Design the leaf of a front suspension's lower arm. It joins the pivot tube to the ball joint and carries the damper.

Measure from the pivot axis, x outward, y forward from the tube's middle, z up.
- Pivot tube: steel, 60 mm outside, 210 mm long.
- Ball centre: x = 350, y = 20, z = 0. Its socket has a 24 mm radius. The joint's flange comes up from below against a face at z = -7.5, with two 13 mm holes at x = 300, y = 62 and -22.
- Damper: two steel lugs stand on top at x = 250, y = ±19, each with a foot 60 mm long in x.

The laden wheel pushes up with 5 kN at the ball; take three times that for potholes. Braking adds fore-and-aft load. The arm swings in road spray and salt. One leaf serves either side of the vehicle, 100 a year.

The damper stands 100 mm inboard of the ball, so the leaf bends most there: 5,000 N x 100 mm = 500 N m. A flat plate 130 mm wide and 15 mm thick has 130 x 15² / 6 = 4,875 mm³. That gives 103 MPa laden and 308 MPa at three times, under the 355 MPa of S355. In mild steel it would yield.

A flat plate needs only laser cutting. The pivot tube and the damper lugs are welded to it, and it is painted afterwards.

The root is 130 mm wide on the tube, to hold the ball against braking. The outline leans forward by 20 mm toward the tip, following the ball. The tip ends at x = 322, which leaves 4 mm to the socket.

Two M12 threads are tapped in the plate itself, so the joint bolts on from below without nuts under the damper. A 100 x 48 mm window between tube and damper, where the moment is lower, saves about half a kilogram.

The model, in CadQuery:

```python
"""Lower wishbone."""

import cadquery as cq

SIDES = (-1, 1)  # behind the ball, ahead of it

PIVOT_OD = 60
LOWER_PIVOT = (250, 185)
LOWER_BALL = (600, 185)
LOWER_LEAD = 20  # the lower ball stands ahead of the upper one: on the road, 3.3 degrees of caster
LOWER_T = 15
BALL_BOLTS = [(50, s * 42) for s in SIDES]
CUP_R = 24
reach = LOWER_BALL[0] - LOWER_PIVOT[0]
t = LOWER_T
lead = LOWER_LEAD

tip, root = reach - CUP_R - 4, PIVOT_OD / 2
edge = lambda s: [(root, s * 65), (tip - 60, lead + s * 65), (tip, lead + s * 59)]
points = [*edge(-1), *edge(1)[::-1]]

outline = cq.Face.makeFromWires(cq.Wire.makePolygon([cq.Vector(x, y) for x, y in points], close=True))
for x, r in [(tip - 60, 60), (tip, 10)]:
    corners = [v for v in outline.Vertices() if abs(v.X - x) < 0.01]
    outline = outline.fillet2D(r, corners)

window = (
    cq.Workplane("XY")
    .box(100, 48, 2 * t)
    .edges("|Z")
    .fillet(23)
    .translate((115, lead / 2, 0))
)

# A flat piece, with z = 0 in the middle of its thickness.
result = (
    cq.Workplane("XY")
    .add(outline.outerWire())
    .toPending()
    .extrude(t / 2, both=True)
    .cut(window)
    .pushPoints([(reach - x, lead + y) for x, y in BALL_BOLTS])
    .circle(12 / 2)
    .cutThruAll()
)
```
